A white printed hand gets a dark accent on its outer edge, below the little finger. It is there for looks only and carries no load.

- It lies on the palm's curved skin, whose surface is given. Heights count from the base's top and x from the wrist's axis. The skin's edge is at about x = 46 at height 96, and x = 51 at height 115.
- It wraps from the palm's face round onto the edge.
- The little finger's knuckle sits on a flat that passes through x = 41, height 114.4, and falls 23° outward. The patch must stay below that flat.
- Indoor use, handled by pupils.
- One a year.

The skin curves in two directions, so a flat sheet would stand off it. I print a shell whose inner face follows the palm with 0.15 mm left for glue.

The patch covers heights from 96 mm up to the knuckle's flat, which trims its top edge. On the face it starts at x = 37 at its foot and steps outward higher up; round the edge it ends 4 mm behind the wrist's axis.

It is 1.2 mm thick above height 107.5 and 1.8 mm below, which gives a visible step.

The material is black PLA. It is printed upright on its lower edge, which is level, in 0.1 mm layers.

The model, in CadQuery:

```python
"""Edge patch."""

import math
import cadquery as cq

GLUE_GAP = 0.15  # a side, between printed pieces that are glued or pushed together
FLANGE_H = 6
PALM_ROWS = [
    (FLANGE_H, -23.5, 23.5, -19, 19, 2), (22, -23.5, 23.5, -19, 19, 2), (31, -25, 24.5, -19, 19, 2.1),
    (40, -29, 29, -19, 18, 2.2), (50, -34.5, 35, -19, 17, 2.5), (58, -38.5, 38.5, -19, 16.5, 2.7),
    (68, -41, 40.5, -17.5, 16, 2.9), (80, -39, 43, -15.5, 14.5, 3.1), (92, -35, 44.5, -14.5, 13.5, 3.4),
    (100, -33.5, 47, -14.5, 13.5, 3.7), (108, -33, 50, -16, 13.5, 4.2), (118, -31, 51.5, -17.5, 13.5, 4.5),
    (132, -28.5, 51, -18, 13.5, 4.5),
]
PALM_MOUNDS = [
    (-18, 68, 19, 22, 9.5),  # ball of the thumb
    (24, 64, 16, 20, 6),  # heel
    (-21, 122, 10, 14, 5), (1, 118, 11, 9, 5), (20, 115, 9, 9, 5), (40, 108, 10, 10, 7),  # pads under the fingers
]
PALM_FOLDS = [
    ([(-8, 106), (6, 103), (15, 98), (33, 95)], 1.2, 4),  # under the pads
    ([(7, 106), (10, 114), (11, 118)], 1.2, 2.5), ([(25, 107), (30, 116)], 1.2, 2.5),  # between them
    ([(4, 78), (5, 102)], 0.7, 2),  # the crease runs on through the hollow
    ([(8, 63), (22, 62), (35, 59)], -1.8, 4), ([(9, 74), (27, 72)], -0.7, 3), ([(16, 50), (31, 50)], -0.7, 3),  # crests of the heel
    ([(-26, 78), (-19, 79), (-6, 75)], -1.2, 6), ([(-15, 65), (-2, 63)], -0.8, 3), ([(-22, 60), (-15, 57)], -0.8, 3),  # and of the thumb's ball
]
CREASE_Z, CREASE_REACH, CREASE_DEPTH, CREASE_W = 52, 28, 1.2, 2.5  # line up the middle of the palm
BROW, BROW_FRONT, BROW_BACK = 3.5, 0.5, 0.15  # the palm rounds off toward the knuckles: over what height, by what share
LOFT_STEP, PALM_STEP = 3, 2  # between lofted sections
PATCH = [(37, 96), (56, 96), (56, 115), (44, 115), (42, 109), (39, 109)]  # outline in x and z
PATCH_STEP_Z, PATCH_STEP = 107.5, 0.6  # its lower part stands forward
PATCH_T, PATCH_BACK = 1.2, 4
KNUCKLES = {"Index": (-19.5, 133, -3), "Middle": (4, 132, 2), "Ring": (24.5, 128.5, 22), "Little": (43, 119, 23)}
PIN_Y = -3
KNUCKLE_W = 18
SEAT = 5


def blend(rows, at):
    """The sizes at a place between rows, on smooth curves that never overshoot them."""
    at = min(max(at, rows[0][0]), rows[-1][0])
    k = min(sum(row[0] <= at for row in rows), len(rows) - 1) - 1
    step = rows[k + 1][0] - rows[k][0]
    t = (at - rows[k][0]) / step

    def slope(j, i):
        p, q = ((rows[m + 1][i] - rows[m][i]) / (rows[m + 1][0] - rows[m][0]) for m in (max(j - 1, 0), min(j, len(rows) - 2)))
        return 2 * p * q / (p + q) if p * q > 0 else 0

    return [(1 - t) ** 2 * ((1 + 2 * t) * rows[k][i] + t * step * slope(k, i))
            + t * t * ((3 - 2 * t) * rows[k + 1][i] - (1 - t) * step * slope(k + 1, i)) for i in range(1, len(rows[0]))]


def spaced(start, end, step):
    count = round((end - start) / step)
    return [start + (end - start) * k / count for k in range(count + 1)]


def rim(angle, fullness):
    """A point on a unit section; angle 0 is the front."""
    u, v = math.sin(angle), -math.cos(angle)
    radius = (abs(u) ** fullness + abs(v) ** fullness) ** (-1 / fullness)
    return u * radius, v * radius


def knuckle(name):
    """A knuckle's place on the hand."""
    x, z, lean = KNUCKLES[name]
    return cq.Location(cq.Vector(x, PIN_Y, z), cq.Vector(0, 1, 0), lean)


def spot(place, *point):
    return (place * cq.Location(cq.Vector(*point))).toTuple()[0]


def seat_line(reach):
    """The palm's top in x and z: a flat under each knuckle, so far to each side."""
    return [(p[0], p[2]) for name in KNUCKLES for p in (spot(knuckle(name), side * reach, 0, -SEAT) for side in (-1, 1))]


def distance(x, z, points):
    """From a place on the palm's face to the nearest point of a fold."""
    gaps = []
    for (ax, az), (bx, bz) in zip(points, points[1:]):
        t = min(max(((x - ax) * (bx - ax) + (z - az) * (bz - az)) / ((bx - ax) ** 2 + (bz - az) ** 2), 0), 1)
        gaps.append(math.hypot(x - ax - t * (bx - ax), z - az - t * (bz - az)))
    return min(gaps)


def palm_section(z, grow=0.0, count=72):
    left, right, front, back, fullness = blend(PALM_ROWS, z)
    middle, arch, points = (left + right) / 2, seat_line(KNUCKLE_W / 4), []
    arch = [(-60, arch[0][1] - 3), *arch, (60, arch[-1][1] - 6)]
    for k in range(count + 1):
        turn = math.tau * k / count
        u, v = rim(turn - 0.5 * math.sin(turn), fullness)  # closer together on the face
        x = middle + u * ((right - left) / 2 + grow)
        brow = 1 / (1 + math.exp((blend(arch, x)[0] + 1.5 - z) / BROW))
        rise = sum(high * math.exp(-((x - mx) / wide) ** 2 - ((z - mz) / tall) ** 2) for mx, mz, wide, tall, high in PALM_MOUNDS)
        rise -= sum(deep * math.exp(-distance(x, z, fold) / wide) for fold, deep, wide in PALM_FOLDS)
        rise -= CREASE_DEPTH * math.exp(-abs(x - middle) / CREASE_W - ((z - CREASE_Z) / CREASE_REACH) ** 4)
        face, rear = (rise - front) * (1 - BROW_FRONT * brow) + grow, back * (1 - BROW_BACK * brow) + grow
        points.append(cq.Vector(x, v * (rear + (face - rear) * (1 - math.tanh(3 * v)) / 2), z))
    return cq.Wire.assembleEdges([cq.Edge.makeSpline(points, parameters=[float(k) for k in range(count + 1)])])


def palm_skin(start, end, grow=0.0):
    return cq.Workplane(obj=cq.Solid.makeLoft([palm_section(z, grow) for z in spaced(start, end, PALM_STEP)]))


low, high = PATCH[0][1] - 2 * LOFT_STEP, PATCH[2][1] + 2 * LOFT_STEP
upper, lower, inside = (palm_skin(low, high, GLUE_GAP + thick) for thick in (PATCH_T, PATCH_T + PATCH_STEP, 0))
above = cq.Workplane("XY", origin=(0, 0, PATCH_STEP_Z)).box(200, 200, 50, centered=(True, True, False))
shell = lower.cut(above).union(upper.intersect(above))

over_seat = (
    cq.Workplane(cq.Plane(knuckle("Little")))
    .workplane(offset=-SEAT)
    .rect(100, 100)
    .extrude(50)
)
patch = (
    cq.Workplane("XZ", origin=(0, PATCH_BACK, 0))
    .polyline(PATCH)
    .close()
    .extrude(30)
    .cut(over_seat)
    .intersect(shell)
    .cut(inside)
)

result = patch
```
